Two of these hold a metal handle bar in front of an oven's glass door.
- Datum: the glass's outer face. The glass is 4 mm thick with an 8 mm hole.
- A soft washer, 22 mm across and 1.5 mm thick, lies on each face of the glass. Both should be squeezed to 1.2 mm, however hard the screw is tightened.
- An M4 screw comes from inside the oven, with a 12 mm steel washer under its head, and runs into a thread in the bar's flat back. The bar is 24 mm high.
- Fingers need at least 20 mm between bar and glass.
- The bar must stay comfortable to hold while the glass is hot.
- Up to 35 N on the handle, perhaps all at one end.
- 400,000 a year.

The post must insulate, stand heat and not creep under a tight screw. Phenolic does all three, and compression moulding suits it.

A spigot 6.4 mm long passes through the glass: 4 mm of glass plus two washers at 1.2 mm. The screw clamps the steel washer against the spigot's end, so the spigot sets the total squeeze, 0.6 mm, and the glass never bears the screw's force. At 7.2 to 7.4 mm across, it stays clear of the 8 mm hole's edge.

The two soft washers push on the glass with equal force, so they share that squeeze evenly only if both are pressed over the same area. The inner one is pressed only under the 12 mm steel washer, over about 63 mm². If the post's whole cored face pressed the outer one, over about 216 mm², the inner one would go to about 1.04 mm and the outer one to 1.36 mm, each 0.16 mm off the 1.2 mm asked for. So only the post's central column, 12 mm across at its shoulder, presses the outer one, also over about 63 mm², and both come to 1.2 mm. The rim of the outer wall stands back 0.3 mm: there it just meets the soft washer at its free 1.5 mm, and presses it only when a pull tilts the post.

The body is 21 mm long, which puts the bar 22.2 mm from the glass. It tapers from 23 mm at the glass to 22 mm at the bar, which gives draft and keeps it inside the bar's 24 mm.

A ring-shaped recess, 18 mm deep from the glass end, cores the body. It leaves a 3 mm outer wall and a central column round the screw, so the moulding cures evenly and less heat crosses to the bar.

The part in OpenSCAD (millimetres):

```openscad
// Handle post. z = 0 is the shoulder on the outer soft washer, 1.2 mm in front of the glass's outer face; z points to the bar.
// The screw clamps the spigot, which passes through the glass and sets the washers' total squeeze.

$fn = 96;

M4_CLEAR = 4.5;
PANE_T = 4;
POST_L = 21;
POST_D = 22;
GLASS_HOLE = 8;
CUSHION = 1.5;  // a soft washer, free
SQUEEZED = 1.2;

SPIGOT = PANE_T + 2 * SQUEEZED;
RIM_BACK = CUSHION - SQUEEZED;  // only the 12 mm column presses the outer soft washer, as the steel washer does the inner one

eps = 0.01;

// Revolves a profile of [radius, z] about z.
module turned(profile) {
    rotate_extrude() polygon(profile);
}

module post() {
    turned([
        [M4_CLEAR / 2 + 0.2, -SPIGOT],
        [GLASS_HOLE / 2 - 0.4, -SPIGOT],
        [GLASS_HOLE / 2 - 0.3, 0],
        [POST_D / 2 + 0.5, 0],
        [POST_D / 2, POST_L],
        [M4_CLEAR / 2 - 0.05, POST_L],
    ]);
}

difference() {
    post();
    // cored, its rim set back
    turned([
        [6, 0],
        [6, -eps],
        [POST_D / 2 + 1, -eps],
        [POST_D / 2 + 1, RIM_BACK],
        [POST_D / 2 - 2.5, RIM_BACK],
        [POST_D / 2 - 2.9, POST_L - 3],
        [6.4, POST_L - 3],
    ]);
}
```
